Underarm support for a standing aid: the user's arm lies over it and the front of the shoulder rests against it. One each side, 800 a year.

Datum: the axis of a straight steel tube, 25 mm in diameter, that carries the part. The tube comes in from negative x and ends at x 290.

- The arm needs support from x 0 to about x 320. The load presses down square to the tube, 500 N at worst on one side.
- The shoulder needs a rest that rises from x 0, at 115° to the arm's direction, for at least 130 mm.
- Room: x −120 to 350, 60 mm below the axis, 170 mm above, 60 mm to each side. Two neighbours cut into it:
- The tube stands on a steel plate. The plate's face crosses the tube's axis at x −48.5 and runs parallel to the shoulder rest, 44 mm behind the rest's own axis.
- Beside the shoulder rest, on the side toward the chest, the chest cushion comes to about 46 mm from the plane of tube and rest.

A separate 1 mm washable cover is drawn over it. Nobody may feel the tube.

I pour this in self-skinning foam, in a split mould with a core for the tube. The closed skin keeps out water that gets past the cover, and the roll is bonded to its tube.

Under the arm the section is an oval, 94 mm wide and 110 mm deep. The greater depth lies in the direction of the load and puts about 42 mm of foam over the steel. If 500 N spreads over 100 mm of arm and the arm beds 10 mm deep, it touches about 54 mm of the oval's width, and the pressure is about 0.09 MPa. The foam runs to x 334, so 44 mm covers the tube's end, which could otherwise be felt.

At x 0 the roll turns through a 70 mm bend into the shoulder rest and tapers to a round 76 mm, slim enough to stay out of the way of the neck. Everything is symmetrical about the plane of the bend, so one mould makes both sides.

CAD program (build123d, mm):

```python
"""Roll. Closed-skin foam, bonded on its core."""

import math
from functools import cache
from build123d import *

FABRIC = 1
ROLL_LENGTH = 335
HORN_LENGTH = 150
ROLL_BEND = 70
ROLL_RISE, ROLL_SPLAY, HORN_TOE = 67, 10, 20
ROLL_HIGH = 112
ROLL_WIDE = 96
HORN_D = 78
ROLL_EDGE = 14
CORE_D = 25
CORE_LENGTH = 290


def polar(radius, degrees):
    return Vector(radius * math.cos(math.radians(degrees)), radius * math.sin(math.radians(degrees)))


def tan(degrees):
    return math.tan(math.radians(degrees))


ROLL_WAY = Vector(tan(ROLL_SPLAY), *tuple(polar(1, ROLL_RISE))[:2]).normalized()
HORN_WAY = polar(1, -90 - HORN_TOE)
ROLL_ANGLE = ROLL_WAY.get_angle(HORN_WAY)


def course(*corners, closed=False, inset=0):
    """A line through corners (x, y) or (x, y, radius). A closed one runs anticlockwise and may be set in."""
    points, turns = [Vector(c[0], c[1]) for c in corners], []
    for k, corner in enumerate(corners):
        p = points[k]
        if not closed and k in (0, len(points) - 1):
            turns.append((p, p, p))
            continue
        back, on = (points[k - 1] - p).normalized(), (points[(k + 1) % len(points)] - p).normalized()
        half, middle, convex = math.acos(back.dot(on)) / 2, (back + on).normalized(), math.copysign(1, on.cross(back).Z)
        radius = corner[2] - convex * inset if len(corner) > 2 else 0
        p += middle * (convex * inset / math.sin(half))
        turns.append((p + back * (radius / math.tan(half)), p + middle * (radius / math.sin(half) - radius), p + on * (radius / math.tan(half))))
    return chained(turns, closed)


def chained(turns, closed=True):
    """Arcs (start, middle, end) and the straights between them."""
    edges = []
    for k, (a, m, b) in enumerate(turns):
        if (a - b).length > 1e-6:
            edges.append(Edge.make_three_point_arc(a, m, b))
        following = turns[(k + 1) % len(turns)][0]
        if (closed or k < len(turns) - 1) and (following - b).length > 1e-6:
            edges.append(Edge.make_line(b, following))
    return Wire(edges)


ROLL_PATH = course(tuple(polar(HORN_LENGTH, ROLL_ANGLE))[:2], (0, 0, ROLL_BEND), (ROLL_LENGTH, 0))


def roll_size(share):
    """Width and height, so far along from the horn's tip."""
    grown = min(max((share - 0.1) / 0.35, 0), 1)
    grown = grown * grown * (3 - 2 * grown)
    return HORN_D + (ROLL_WIDE - HORN_D) * grown, HORN_D + 0.1 + (ROLL_HIGH - HORN_D) * grown


@cache
def roll_body(inset=0):
    """An oval roll that bends and tapers into a round horn; x runs along the roll from its elbow."""
    with BuildPart() as body:
        for share in (k / 30 for k in range(31)):
            with BuildSketch(Plane(ROLL_PATH @ share, x_dir=(0, 0, 1), z_dir=ROLL_PATH % share).offset(inset * ((share == 0) - (share == 1)))):
                Ellipse(*(size / 2 - inset for size in roll_size(share)))
        loft()
        fillet([edge for face in body.faces().filter_by(GeomType.PLANE) for edge in face.edges()], ROLL_EDGE - inset)
    return body.part


def roll_bore():
    return Solid.make_cylinder(CORE_D / 2, CORE_LENGTH + 150, Plane((CORE_LENGTH, 0, 0), z_dir=(-1, 0, 0)))


with BuildPart() as roll:
    add(roll_body(FABRIC))
    add(roll_bore(), mode=Mode.SUBTRACT)

result = roll.part
```
